- Closes the end of a pivot pin and draws the fork together on the bearings' inner rings.
- Pin: 40 mm, tapped M10 in its end, which lies 0.5 mm below the fork's outer face.
- Fork: flat steel face around a 40 mm hole.
- Load: the pull of one M10 screw; the pin doesn't turn.
- People and hoses pass close by, so nothing should stick out that can catch.
- Indoors, exposed to dust and the odd splash.
- Needed: 320 a year.

The cap has to press on the fork and not on the pin, which is why the pin ends 0.5 mm short. A 52 mm disc overlaps the 40 mm hole by 6 mm all round, and that rim carries the screw's pull.

It is 8 mm thick because the screw is countersunk. The cone for an M10 head takes 5.7 mm and leaves 2.3 mm of straight hole under it. The head then lies flush, and with a 2 mm chamfer round the outside nothing catches a sleeve or a hose.

Nothing rubs, and the screw needs only a moderate pull, so mild steel with zinc plating is enough. At 320 a year it is a quick job from bar: turn, drill, part off, then countersink.

The part in CadQuery (millimetres):

```python
"""Pin cap."""

import cadquery as cq

CLEAR = {4: 4.5, 5: 5.5, 6: 6.6, 8: 9, 10: 11, 12: 13.5, 16: 17.5, 20: 21}
PIN_CAP = 52
CAP_T = 8

d = PIN_CAP
screw = 10

cap = (
    cq.Workplane("XY")
    .circle(d / 2)
    .extrude(CAP_T)
    .faces("<Z")
    .edges()
    .chamfer(0.5)
    .faces(">Z")
    .edges()
    .chamfer(2)
    .faces(">Z")
    .workplane(origin=(0, 0, CAP_T))
    .cskHole(CLEAR[screw], 2.24 * screw, 90)
)

result = cap
```
